A strain wave reducer's flexible cup is screwed to the moving part of a robot wrist. This ring goes under the screw heads, and it also supports the inner end of the reducer's input shaft.

Datum: the moving part's boss face. On it lies a 0.2 mm friction shim, then the cup's bottom, 5.3 mm thick, 40 mm across, with a 20 mm bore. The boss has a 20 mm bore, 4 mm deep, and eight M6 threads on 30 mm. The cup must be centred to the boss. The shaft's end carries a ball bearing 8 × 16 × 5 that lies 3 to 8 mm above the datum. It goes in last, blind, together with the shaft, and must be free to move 0.3 mm inward.

The input starts 22 mm above the datum; inside the cup there is 60 mm of width. The screws pull 8.8 kN each. Greased. We need 300 a year.

The flat under each screw head may be only 9.38 mm across. It then presses on about 35 mm² round its 6.6 mm hole, which is 250 MPa at 8.8 kN. Aluminium would settle and lose the preload, so the ring is C45, turned from bar and drilled.

The flange is 42 mm across and 2.5 mm thick, just enough to carry all eight heads, whose outer edges lie on a 40 mm circle. A 19.96 mm spigot reaches down through the cup's bore and the shim, and 3 mm into the boss. One diameter thus centres the cup to the boss, and the screws only clamp.

The bearing's seat is in the same piece, so the shaft lines up with the cup. It is 16.02 mm, a slip fit, because the bearing enters last, where nobody can press or see it. The pull of the belt that drives the shaft only swings to and fro against the outer ring as the wrist bends, and never goes right round, so the ring won't creep. The seat's floor is 0.3 mm below the bearing. Below that a 14 mm hole leaves a shoulder.

The model, in build123d:

```python
"""Bend clamp ring. The boss face, the brief's datum, is z = 33, and the cup opens toward +z."""

import math
from typing import NamedTuple
from build123d import *

PLAY = 0.04
SLIP = 0.02
END_FLOAT = 0.3
LEAD = 0.5
PITCH = {3: 0.5, 4: 0.7, 5: 0.8, 6: 1, 8: 1.25, 10: 1.5, 12: 1.75, 16: 2}
CLEAR = {3: 3.4, 4: 4.5, 5: 5.5, 6: 6.6, 8: 9, 10: 11, 12: 13.5, 16: 17.5}


class Bolts(NamedTuple):
    """A set of screws: thread, length, the thickness that they clamp, and their places on the face."""

    m: int
    length: int
    grip: float
    places: tuple

    @property
    def thread(self):
        return math.ceil(self.length - self.grip + 1.5 * PITCH[self.m])

    @property
    def drilled(self):
        return self.thread + math.ceil(2 * PITCH[self.m])

    @property
    def dowel(self):
        """The place of a dowel on the screws' circle, midway between the first two."""
        (x, y), (u, v) = self.places[:2]
        return polar(math.hypot(x, y), math.degrees(math.atan2(y + v, x + u)))


def polar(r, angle):
    return r * math.cos(math.radians(angle)), r * math.sin(math.radians(angle))


def ring(pcd, count, start=0):
    return tuple(polar(pcd / 2, start + 360 * k / count) for k in range(count))


def facing(way, at, x=0, y=0):
    """The plane square to an axis at that coordinate, looking along `way`, with its origin at x, y of the other two axes."""
    sign = 1 if way[0] == "+" else -1
    if way[1] == "X":
        return Plane((at, x, y), (0, 0, 1), (sign, 0, 0))
    if way[1] == "Y":
        return Plane((x, at, y), (1, 0, 0), (0, sign, 0))
    return Plane((x, y, at), (1, 0, 0), (0, 0, sign))


class Cup(NamedTuple):
    """Strain wave cup set. The circular spline's seat is z = 0, the cup hangs below it."""

    name: str
    od: float
    width: float
    pitch_d: float
    depth: float
    boss: float
    boss_t: float
    bore: float
    hub: float
    hub_top: float
    shaft: float
    key: int
    spline_bolts: Bolts
    boss_bolts: Bolts
    ratio: int
    grams: tuple

    @property
    def room(self):
        """The bore that the flexspline and its open rim run clear in."""
        return self.pitch_d + 2.5


BEND_CUP = Cup("strain wave reducer, cup set 25, 80 to 1, 63 N m, output 8 x M6", 85, 10, 63.5, 21.8, 40, 5.3, 20, 25, 15.2, 11, 4,
               Bolts(4, 20, 16, ring(75, 12, 15)), Bolts(6, 20, 7.8, ring(30, 8)), 80, (210, 84, 126))  # at 8.8 kN each, its output screws hold 380 N m on the friction shim
PILOT_BEARING = (8, 16, 5)
BEND_SEAT = 55
CLAMP_RING_D = 42
CLAMP_RING_T = 2.5
FRICTION_T = 0.2
CENTRE = ((0, 0),)


def holes(plane, section, places):
    """Cuts holes of that half section, (radius, height) from the mouth down, into the face `plane` of the piece being built."""
    tool = Solid.revolve(Face(Wire.make_polygon([(r, 0, z) for r, z in [(0, section[0][1]), *section, (0, section[-1][1])]])), 360, Axis.Z)
    with Locations(plane), Locations(*places):
        add(tool, mode=Mode.SUBTRACT)


def bored(plane, d, depth, places=CENTRE, above=0, lead=0):
    """Flat-bottomed holes; `above` clears what stands over the face, `lead` chamfers the mouth."""
    holes(plane, [(d / 2 + lead, 0), (d / 2, -lead), (d / 2, -depth)] if lead else [(d / 2, above), (d / 2, -depth)], places)


def passed(plane, bolts, depth=None):
    """Clearance holes for a set of screws."""
    bored(plane, CLEAR[bolts.m], depth or bolts.grip, bolts.places)


def outline(points, radius=0):
    """A polygon with rounded corners: one radius, or one for each corner."""
    radii = radius if isinstance(radius, (list, tuple)) else [radius] * len(points)
    face = Face(Wire.make_polygon(points))
    for point, r in zip(points, radii):
        if r:
            face = face.fillet_2d(r, [face.vertices().sort_by_distance(Vector(*point))[0]])
    return face if face.normal_at().Z > 0 else -face


def turned(points, radius=0, plane=Plane.XY, mode=Mode.ADD):
    """Revolves a half section of (radius, height) about the normal of `plane`."""
    revolve(plane.location * (Plane.XZ * outline(points, radius)), Axis(plane.origin, plane.z_dir), mode=mode)


def steps(*lands, inside=False):
    """A run of (diameter, from, to) as a half section; a fourth and fifth number chamfer that land's two ends."""
    points = []
    for d, low, high, *ends in lands:
        r, way = d / 2, 1 if inside else -1
        first, last = (*ends, 0, 0)[:2]
        points += [(r + way * first, low), (r, low + first)] if first else [(r, low)]
        points += [(r, high - last), (r + way * last, high)] if last else [(r, high)]
    return points


def half_section(outside, inside=None):
    """Closes an outer and an inner run, both rising, into one outline."""
    return outside + (inside[::-1] if inside else [(0, outside[-1][1]), (0, outside[0][1])])


BEND_BOSS_Y = BEND_SEAT - BEND_CUP.depth - FRICTION_T


def round_body(outside, inside=None):
    turned(half_section(steps(*outside), steps(*inside, inside=True) if inside else None))


CLAMP_Y = BEND_BOSS_Y + FRICTION_T + BEND_CUP.boss_t
PILOT_FLOOR = CLAMP_Y + CLAMP_RING_T - PILOT_BEARING[2] - END_FLOAT
CLAMP_RING = ([(BEND_CUP.bore - PLAY, BEND_BOSS_Y - 3, CLAMP_Y, LEAD), (CLAMP_RING_D, CLAMP_Y, CLAMP_Y + CLAMP_RING_T, 0.3)],
              [(PILOT_BEARING[1] - 2, BEND_BOSS_Y - 3, PILOT_FLOOR), (PILOT_BEARING[1] + SLIP, PILOT_FLOOR, CLAMP_Y + CLAMP_RING_T, 0, 0.3)])

with BuildPart() as clamp:
    round_body(*CLAMP_RING)
    passed(facing("+Z", CLAMP_Y + CLAMP_RING_T), BEND_CUP.boss_bolts, CLAMP_RING_T)

result = clamp.part
```
